- Turns a crank's rotation into the up-and-down stroke that spreads a toy's legs; 37 strokes a minute, greased. 200,000 a year.
- Datum: midway between the hips, at mid-stroke; x right, y up, z back.
- Crank pin: 5 mm, throw 6.0 about (0, 5), z −1.8 to 1.3; up to 90 N.
- Leg pins: 4 mm, 9 mm inboard of hips at x ±24.3, swinging ±42°; up to 45 N each. All pins acetal.
- Fixed rails: faces x ±9.35, y −11 to 18.5, behind z 1.6; faces x ±15.1, y 17 to 30, before z −0.1. Walls at z ±7.9.
- Front runners: x ±9.7 to ±10.7, y −12.9 to 19.5, before z −1.6. Hip spindles: 3.9 mm, at x ±24.3, right through the yoke's plane. Arm links: on the leg pins, z 1.8 to 3.8, with eyes of 3.9 mm radius.
- Two lift springs, 6 mm: x ±3.6, z 4.65, tops at y 11.2, 15 N together.
- Motor: x ±10.05, above y 20.9. Bracket: below y −11.4, but for two rods inside the springs, up to y 4.1.
- Switch plungers: x −13.6, z −4.9, tips at y 29.7 facing down and 18.3 facing up. Press each 0.5 to 2 mm at its end of stroke.

If a child holds one leg, 45 N acts 17.6 mm off centre and tries to tilt the slide. A short guide would jam. Two horns therefore rise past the motor, 0.45 mm clear of it, and run in the upper rails, while ribs at x ±10.2 run on the lower ones. Together they always guide over at least 28 mm.

The body is a flat plate 2.8 mm thick with three level slots. The middle one is 5.2 mm high and lets the crank pin travel sideways. The outer ones are 4.2 mm high and short, since the leg pins only move 2.3 mm across.

The bar above the middle slot is 4.9 mm high. Taken as built in at both ends, 90 N over 17.6 mm bends it with 18 MPa, which suits nylon; nylon also wears well against the acetal pins.

The horns' roots work harder. With one leg held at the bottom of the stroke, 45 N × 17.6 mm over a guided 32.6 mm puts 24 N on a horn's top, 15.5 mm above its root. That bends the 4.5 × 2.8 mm section with up to 40 MPa. Moist nylon yields at about 45 MPa, so the horns bear this brief load, but with little to spare.

Two roofed pockets 3 mm deep hold the springs' tops. One small block works both switches, pressing them 0.8 and 1.6 mm. Injection moulding makes it all in one piece.

CAD program (CadQuery, mm):

```python
"""Yoke."""

import math
import cadquery as cq


def pair(x, y):
    return [(x, y), (-x, y)]


def polar(r, degrees, about=(0, 0)):
    return about[0] + r * math.cos(math.radians(degrees)), about[1] + r * math.sin(math.radians(degrees))


RIB = 1.0
PLAY = 0.2  # running fits
HIP_X = 24.3
SPLITS = 84  # swing of each leg
LEG_LEVER, LEG_PIN_D = 9, 4
CRANK_PIN_D = 5
THROW = LEG_LEVER * math.sin(math.radians(SPLITS / 2))
LEG_PIN = polar(LEG_LEVER, 180 - SPLITS / 2, (HIP_X, 0))
YOKE_T, YOKE_END, YOKE_BAR, YOKE_TOP, YOKE_PLAY = 2.8, 21.6, 4.8, 12.5, 0.15
YOKE_RIB_X = 10.2
YOKE_RIB_T = 1.5
YOKE_RIB_H = 3
HORN_X = (10.5, 15)
HORN_TOP = 29
LIFT_SEATS = (-11.4, 11.2)
LIFT_X = (3.6, -3.6)
LIFT_CUP = 3
LIFT_SPRING = dict(wire=0.6, outer=6, active_coils=20, free_length=34.5, fitted_length=round(THROW + LIFT_SEATS[1] - LIFT_SEATS[0], 2))  # each 2.5 N standing, 7.5 N in the splits
CRANK_AT = (0, 5)
PLATE_Z = 7.9
SENSOR_BODY = (5.8, 5, 6)
STRIKER = (-14.9, 22.7, -12.2, 24.5)  # on the yoke: it presses the upper plunger 0.8 and the lower one 1.6


def block(x0, y0, x1, y1, z0, z1, draft):
    """A rib, or the room of a notch, narrower at z1."""
    width, depth, lean = abs(x1 - x0), abs(y1 - y0), abs(z1 - z0) * math.tan(math.radians(draft))
    return (
        cq.Workplane("XY", origin=((x0 + x1) / 2, (y0 + y1) / 2, z0))
        .rect(width, depth)
        .workplane(offset=z1 - z0)
        .rect(width - 2 * lean, depth - 2 * lean)
        .loft(ruled=True)
    )


(inner, outer), back, cup = HORN_X, YOKE_T / 2, LIFT_SPRING["outer"] / 2 + YOKE_PLAY
near, far = HIP_X - LEG_LEVER, LEG_PIN[0]

yoke = (
    cq.Workplane("XY", origin=(0, 0, -back))
    .moveTo(0, -YOKE_BAR)
    .lineTo(YOKE_END - YOKE_BAR, -YOKE_BAR)
    .threePointArc((YOKE_END, 0), (YOKE_END - YOKE_BAR, YOKE_BAR))
    .lineTo(outer + 1, YOKE_BAR)
    .tangentArcPoint((-1, 1))
    .lineTo(outer, HORN_TOP - 1)
    .tangentArcPoint((-1, 1))
    .lineTo(inner + 1, HORN_TOP)
    .tangentArcPoint((-1, -1))
    .lineTo(inner, YOKE_TOP + 1)
    .tangentArcPoint((-1, -1))
    .lineTo(0, YOKE_TOP)
    .mirrorY()
    .extrude(YOKE_T)
)
yoke = (
    yoke.pushPoints([CRANK_AT])
    .slot2D(2 * THROW + 2 * PLAY + CRANK_PIN_D + PLAY, CRANK_PIN_D + PLAY)
    .cutBlind(YOKE_T)
    .pushPoints(pair((near + far) / 2, 0))
    .slot2D(far - near + 2 * PLAY + LEG_PIN_D + PLAY, LEG_PIN_D + PLAY)
    .cutBlind(YOKE_T)
)

# guides
for x in (YOKE_RIB_X, -YOKE_RIB_X):
    yoke = yoke.union(block(x - YOKE_RIB_T / 2, 0.2 - YOKE_BAR, x + YOKE_RIB_T / 2, YOKE_TOP - 1, back, back + YOKE_RIB_H, 0))

seat = block(LIFT_X[1] - cup - RIB, LIFT_SEATS[1] - LIFT_CUP, LIFT_X[0] + cup + RIB, YOKE_TOP, back, PLATE_Z - 0.3, 0.5)
for x in LIFT_X:
    seat = seat.cut(block(x - cup, 0, x + cup, LIFT_SEATS[1], back, PLATE_Z, -0.5))
yoke = yoke.union(seat)
yoke = yoke.union(block(*STRIKER, -back, SENSOR_BODY[2] / 2 - PLATE_Z - 0.8, 0.5))

result = yoke
```
